- Stops a CAT40 holder from turning in the claw of a tool changer's arm, so that the spindle's own keys find its slots again.
- Distances are from the tool's axis, heights from the spindle nose.
- Holder: flange 63.55 mm across; drive slot 16.1 mm wide, its floor 25 mm from the axis.
- Claw: open-topped slot, 22 mm wide, pointing at the axis; floor 15.1 mm below the nose, back face 43 mm out. An M4 screw comes up through the floor, 37.5 mm out, and stands 5 mm above it.
- The spindle's key needs the first 9 mm below the nose.
- Motion: the part enters the drive slot from the rim, on a 250 mm arc about the arm's axis.
- Load: 0.33 N m about the tool's axis (½ × 7 kg × 0.0445² × 47 rad/s²).
- Coolant and chips, one change a minute.
- Quantity: 600 a year.

The load is small: 0.33 N m at 30 mm is 11 N. What shapes this key is how it enters the slot.

It arrives on an arc. When its tip reaches the slot's mouth it still has about 5.2 mm to go, and stands some 25.5 × 5.2 / 250 = 0.5 mm to one side. A parallel nose that fits the 16.1 mm slot closely would strike the edge. So the nose is about 15.8 mm wide where it ends up at the rim, and narrows to 12.3 mm at the tip, which stops 0.5 mm short of the slot's floor.

The body is 21.96 mm wide, so the claw's 22 mm slot keeps it square and one M4 screw is enough. At 6 mm thick it takes the screw's 5 mm of thread and stays 9.1 mm below the nose, clear of the spindle's key.

It is milled from 42CrMo4, with 3.5 mm inside radii for the cutter, and nitrided against wear.

The part in FreeCAD (millimetres):

```python
"""Tool key. The origin is on the tool's axis, 1.1 mm below the spindle nose; z points up to the nose."""

import FreeCAD as App
import Part
from FreeCAD import Vector

TOOL_R = 250
CLAW_R = 32
CLAW_BACK = -43
KEY_W, KEY_NOSE, KEY_REACH, KEY_Z = 22, 15.9, 25.5, (-14, -8)  # CAT40 drive slot 16.1, floor at 25; the spindle's key passes above it
KEY_SCREW = Vector(TOOL_R, (CLAW_BACK - CLAW_R) / 2, 0)


def key_blank():
    """The nose tapers, because it enters the holder's slot on an arc."""
    half = [(KEY_W / 2 - 0.02, CLAW_BACK), (KEY_W / 2 - 0.02, -CLAW_R - 1.5), (KEY_NOSE / 2, -CLAW_R + 0.5), (KEY_NOSE / 2 - 0.8, -KEY_REACH - 1), (KEY_NOSE / 2 - 1.8, -KEY_REACH)]
    points = [Vector(x, y, KEY_Z[0]) for x, y in half + [(-x, y) for x, y in half[::-1]]]
    outline = Part.Face(Part.makePolygon(points + points[:1]))
    blank = outline.extrude(Vector(0, 0, KEY_Z[1] - KEY_Z[0]))
    corners = [e for e in blank.Edges if abs(e.CenterOfMass.y - half[2][1]) < 0.01]
    return blank.makeFillet(3.5, corners)


# M4, tapped right through the thin key
hole = Part.makeCylinder(2, KEY_Z[1] - KEY_Z[0] + 2, Vector(0, KEY_SCREW.y, KEY_Z[0] - 1))
key = key_blank().cut(hole)

result = key
Part.show(result)
```
